- One of four corner posts of a stand that travels on a robot's deck.
- Datum: the top of the foot plate, on which the post is welded. The stand's top lies 1,038 above it.
- Cross members, 40 high, meet the post with their tops at 238 and at 1,038.
- The stand is 660 by 420 outside. A controller 570 wide slides in between the left and right posts.
- Loads: a 70 kg cabinet on top and the 70 kg controller on the lower frame, both braked at 20 m/s² in a buffer stop.
- The foot plate has a vent hole under the post; the cabinet's floor covers the top.
- 400 a year.

The controller leaves (660 - 570) / 2 = 45 for each post, so a standard square tube of 40 fits, with 5 to spare on each side. It is sawn from S235 to 1,038 and has no holes: the foot plate vents it, and the cabinet closes its top.

The worst load is a buffer stop. The cabinet pushes with 70 × 20 = 1,400 N, 350 N a post, over 760 of free height between the two frames. With both ends held, that is 350 × 0.76 / 2 = 133 N m. A 3 wall gives 4,700 mm³, so 28 MPa. A closed tube is equally stiff along and across the track. The post runs through in one piece, and the cross members butt against it.

CAD program (build123d, mm):

```python
"""Stand post. It lies along X with its middle on the origin; its foot end, the brief's datum, is at x = 519."""

from types import SimpleNamespace as Sizes
from build123d import *

BEAM = 150
BEAM_Z = 36
SEAT_T = 16
RAIL_Z = BEAM_Z + BEAM + SEAT_T
RAIL = Sizes(w=28, h=26, waist=20.5, pitch=80, sink=12, top=45, block_w=60, block_l=97, steel_l=70, gap=6, holes=40)  # size 30 profile rail
PLATE_T = 25
BLOCK_SEAT = 2
PLATE_Z = RAIL_Z + RAIL.top - BLOCK_SEAT
CARRIAGE_Z = PLATE_Z + PLATE_T
DECK_T = 6
DECK_TUBE_H = 50
DECK_Z = CARRIAGE_Z + DECK_TUBE_H + DECK_T
STAND_TOP = 1370
POST = 40
POST_WALL = 3
STAND_FOOT_T = 6
POST_L = STAND_TOP - DECK_Z - STAND_FOOT_T
CUT = Mode.SUBTRACT
w = POST
h = POST
wall = POST_WALL
length = POST_L

with BuildPart() as tube:
    with BuildSketch(Plane.YZ):
        RectangleRounded(w, h, 2 * wall)
        RectangleRounded(w - 2 * wall, h - 2 * wall, wall, mode=CUT)
    extrude(amount=length / 2, both=True)

result = tube.part
```
